We need the rear panel of a control console's stand. Two flat side plates, 2 mm thick and 380 mm apart over their outsides, already have their shape. Measured back from the middle of the base and up from the floor, their rear edge runs through (150, 95), (150, 1000), (245, 1130) and (320, 1396) mm. The base plate's top is at 95 mm. A bowed sheet, welded to both side plates, closes the stand in front. At the upper end the sloping underside of the desk passes close by. Desk and controls weigh about 16 kg and lean backward over the stand. The panel closes the stand against dust, hides the cables and stiffens the neck. It is seen from behind, welded and powder-coated, and 60 are made a year.

The neck is where the stand would sway, so I don't want a joint there. One sheet of 2 mm DC01 follows the whole rear edge with two bends, of about 36° and 20°, at a 3 mm inside radius. Three flat strips would need two cross welds in plain view.

The panel is 376 mm wide, so it fits between the side plates, and its outer face lies on their edge line. The corner weld then runs along two flush edges and is easily dressed before coating. Welded to both sides, it makes the stand a box.

Its foot stands on the base plate. The top strip is cut back 5.5 mm along its length. Square to the desk's sloping underside that leaves 1.5 to 3 mm, which is room to fit the desk's underside without trimming. Left open, this slit would let dust in over the full 376 mm, so a bead of MS polymer sealant closes it after coating. The bead is run from behind and stays in view, so it has the coating's colour and is smoothed off. Laser cutting and a press brake suit 60 a year.

The part in FreeCAD (millimetres):

```python
"""Stand back, drawn on its side: x runs back from the middle of the base, y up from the floor, z across."""

import FreeCAD as App
import Part
from FreeCAD import Vector
from math import cos, radians, sin, tan

UP = Vector(0, 0, 1)
BASE_TOP = 95
STAND_W = 380
STAND_BACK = 150
STAND_NECK = [(150, 1000), (245, 1130)]
CONSOLE_T = 2
DESK_NOSE = (-195, 1075)
DESK_L = 650
DESK_D = 85
DESK_SLOPE = 40


def outline(*points):
    """A closed outline, anticlockwise; a third number rounds that corner."""
    corners = [Vector(p[0], p[1], 0) for p in points]
    bends = []
    for i, p in enumerate(points):
        corner = corners[i]
        if len(p) == 2:
            bends.append((corner, corner, corner))
            continue
        r = p[2]
        u = (corners[i - 1] - corner).normalize()
        v = (corners[(i + 1) % len(corners)] - corner).normalize()
        half = u.getAngle(v) / 2
        start, end = corner + u * (r / tan(half)), corner + v * (r / tan(half))
        middle = corner + (u + v).normalize() * (r / sin(half) - r)
        bends.append((start, middle, end))
    edges = []
    for p, (start, middle, end), following in zip(points, bends, bends[1:] + bends[:1]):
        if len(p) > 2:
            edges.append(Part.Arc(start, middle, end).toShape())
        edges.append(Part.LineSegment(end, following[0]).toShape())
    return Part.Face(Part.Wire(edges))


def bent_section(points, t, r):
    """Sheet of thickness t, left of a line through the points, bent with inside radius r."""
    line = [Vector(p[0], p[1], 0) for p in points]
    normals = [UP.cross(b - a).normalize() for a, b in zip(line, line[1:])]
    near, far = [points[0]], [tuple(line[0] + normals[0] * t)[:2]]
    for p, m, n in zip(line[1:], normals, normals[1:]):
        q, turns_left = p + (m + n) * (t / (1 + m.dot(n))), m.cross(n).z > 0
        near.append((p.x, p.y, r + t * turns_left))
        far.append((q.x, q.y, r + t * (not turns_left)))
    return outline(*near, points[-1], tuple(line[-1] + normals[-1] * t)[:2], *far[::-1])


SLOPE = Vector(cos(radians(DESK_SLOPE)), sin(radians(DESK_SLOPE)), 0)
DESK_NORMAL = Vector(-SLOPE.y, SLOPE.x, 0)
DESK_TOP = Vector(DESK_NOSE[0], DESK_NOSE[1], 0) + SLOPE * DESK_L
DESK_BACK = DESK_TOP - DESK_NORMAL * DESK_D


def belly(y):
    """Height of the desk's underside, at a distance y back from the middle of the base."""
    return DESK_BACK.y + (y - DESK_BACK.x) * tan(radians(DESK_SLOPE))


STAND_LINE = [(STAND_BACK, BASE_TOP), *STAND_NECK, (320, belly(320))]


def make_stand_back():
    """Its top is cut back to clear the desk's underside; a bead of sealant closes the slit after coating."""
    (y, z), (y0, z0) = STAND_LINE[-1], STAND_LINE[-2]
    section = bent_section([*STAND_LINE[:-1], (y + (y0 - y) * 0.02, z + (z0 - z) * 0.02)], CONSOLE_T, 3)
    half_width = STAND_W / 2 - CONSOLE_T
    section.translate(Vector(0, 0, -half_width))
    return section.extrude(Vector(0, 0, 2 * half_width))


result = make_stand_back()
Part.show(result)
```
